A depth camera looks out through a smoked dome, and light from its infrared projector must not reflect off the dome into its two imagers; this piece prevents that, in 2,000 robots a year. From the dome's centre, with z along the view, the dome's inside has a radius of 119 mm, and the camera's flat face, 90 x 25 mm with round ends, lies at z = 94.5, centred at x = 0, y = 47. The imagers are 9 mm wide at x = -32 and 18, the projector is 12 mm wide at x = -8, and each needs a free view of 60 degrees across and 50 degrees up and down from its middle. The dome goes on after the camera and can't be reached from inside, and both parts have tolerances of a few tenths of a millimetre.

Any gap against the dome would leak light, so the piece is soft and slightly too tall: black silicone, shaped to a sphere of 119.5 mm, which the dome squeezes by 0.5 mm. That takes up the tolerances without pressing hard on the camera.

Its outline is a 76 x 24 mm slot that stays on the camera's face. Webs at x = -20 and 4 stand between projector and imagers and make three cells. Walls and webs are 1.4 mm thick. Because the dome curves away, the height runs from about 3 mm at the far end to 20 mm on the side nearest the middle. That tall side limits the view most, at about 29 degrees from the projector's middle, where 25 are asked.

The flat foot is glued to the camera and is also the mould's parting face; the walls taper by 0.6 degrees to come out of it.

CAD program (CadQuery, mm):

```python
"""Camera baffle. Soft and black. It lies on the depth camera's face and presses on the dome, and gives the projector and each imager a cell of its own."""

import cadquery as cq

EYE_R = 121
DRAFT = 0.6
EYE_WALL = 2
DEPTH, DEPTH_Y, DEPTH_Z = (90, 25, 25), 47, 69.5  # the depth camera, whose corners lie 2 behind the dome
BAFFLE, BAFFLE_X, BAFFLE_WEBS, BAFFLE_WALL, BAFFLE_SQUEEZE = (76, 24), -6.5, (-20, 4), 1.4, 0.5
DEPTH_FACE = DEPTH_Z + DEPTH[2]

face = cq.Workplane("XY", origin=(0, 0, DEPTH_FACE))

webs = (
    face.pushPoints([(x, DEPTH_Y) for x in BAFFLE_WEBS])
    .rect(BAFFLE_WALL, BAFFLE[1])
    .extrude(EYE_R - DEPTH_FACE, taper=DRAFT)
)
cells = (
    face.center(BAFFLE_X, DEPTH_Y)
    .slot2D(*(size - 2 * BAFFLE_WALL for size in BAFFLE))
    .extrude(EYE_R - DEPTH_FACE, taper=-DRAFT)
    .cut(webs)
)
baffle = (
    face.center(BAFFLE_X, DEPTH_Y)
    .slot2D(*BAFFLE)
    .extrude(EYE_R - DEPTH_FACE, taper=DRAFT)
    .cut(cells)
    .intersect(cq.Workplane("XY").sphere(EYE_R - EYE_WALL + BAFFLE_SQUEEZE))
)

result = baffle
```
